A robot gripper's gears run in grease inside its palm, under a flat cover. The joint between palm and cover must keep grease in and water out. Positions are from the middle of the palm's top edge, sideways and downward.

- Joint face: 72 mm wide at the top, straight for 14 mm, then tapering to 44 mm at the bottom, 44 mm down.
- Gear room: 34 mm wide, from 2.7 to 38 mm down, plus a 19.5 mm wide slot round the pinions' centres at (±14.5, 18).
- Two 6 mm pins, pressed in once the cover is screwed down, cross the joint at (±29.5, 7), and four M3 screws at (±21.5, 4.5) and (±21.5, 33).
- The palm's recess is 16.0 mm deep and the pinions are 16.0 mm wide. With the cover tight they need 0.4 mm of play in all.
- Nothing else spaces the cover, so the play must last.
- IP65; 100 a year.

This gasket is also a spacer: its thickness under load is the pinions' side play. Soft rubber would creep until the cover touched the gears. I choose NBR jointing filled with aramid fibre, which resists grease and holds its thickness. But it hardly gives: four M3 screws at about 1.5 kN each press its 1250 mm² with 5 MPa, and such jointing loses only about a tenth at 35 MPa. A 0.5 mm sheet would stay at about 0.48 mm, which is 0.08 mm too much play, so the sheet is 0.4 mm. Sheet this thin is commonly sold to ±0.1 mm, which could bring the same excess back, so it must be measured before it is cut: 0.40 to 0.43 mm, less about 4% under the screws, keeps the play within about 0.02 mm of what is wanted.

The sheet follows the joint's outline and the gear room exactly, so no edge hangs into the teeth and no metal is left uncovered. The narrowest land is 2.7 mm, above the gear room. Screw holes are 3.4 mm, and the pins' holes 6.2 mm. The pins come last, so the four screws, put through cover and sheet first, keep the thin sheet in place while the cover goes on.

It is cut by laser from flat sheet. A punching die would do the same, but 100 a year don't need one, and the laser holds the narrow lands without tearing them.

The model, in CadQuery:

```python
"""Palm gasket, drawn unsqueezed, 0.4 mm thick.

x points sideways from the palm's middle and z up, with the palm's top edge at z = -126. The cover's face is at y = -8.2.
"""

import cadquery as cq


def grid(us, vs):
    return [(u, v) for u in us for v in vs]


CLEAR = {2: 2.4, 2.5: 2.9, 3: 3.4, 4: 4.5, 5: 5.5, 6: 6.6, 8: 9, 10: 11}  # ISO 273
INNER_PIVOT = (14.5, -144)
OUTER_PIVOT = (29.5, -133)
GEAR_HALF = 8
PALM_Z = (-170, -126)
COVER_SCREWS = grid((-21.5, 21.5), (-159, -130.5))
CHEEK_Y = GEAR_HALF + 0.2
GEAR_ROOM = ((-17, 17), (-164, -128.7))
PALM_GASKET_T = 0.4
BOTH = (-1, 1)


def pivots(pivot):
    return [(side * pivot[0], pivot[1]) for side in BOTH]


def cover_face():
    """A workplane on the cover's face, in x and z; the gasket lies on its negative side."""
    return cq.Workplane("XZ").workplane(offset=CHEEK_Y)


def palm_outline():
    low, top = PALM_Z
    return (
        cover_face()
        .polyline([(-36, top), (-36, top - 14), (-22, low), (22, low), (36, top - 14), (36, top)])
        .close()
        .extrude(-PALM_GASKET_T)
        .edges("|Y and (not >Z)")
        .fillet(6)
        .edges("|Y and >Z")
        .fillet(4)
    )


def gear_room():
    us, vs = GEAR_ROOM
    room = (
        cover_face()
        .center(sum(us) / 2, sum(vs) / 2)
        .rect(us[1] - us[0], vs[1] - vs[0])
        .extrude(-PALM_GASKET_T)
        .edges("|Y")
        .fillet(3.2)
    )
    gears = (
        cover_face()
        .center(0, INNER_PIVOT[1])
        .slot2D(2 * INNER_PIVOT[0] + 19.5, 19.5)
        .extrude(-PALM_GASKET_T)
    )
    return room.union(gears)


def discs(diameter, centres):
    return cover_face().pushPoints(centres).circle(diameter / 2).extrude(-PALM_GASKET_T)


result = (
    palm_outline()
    .cut(gear_room())
    .cut(discs(6.2, pivots(OUTER_PIVOT)))
    .cut(discs(CLEAR[3], COVER_SCREWS))
)
```
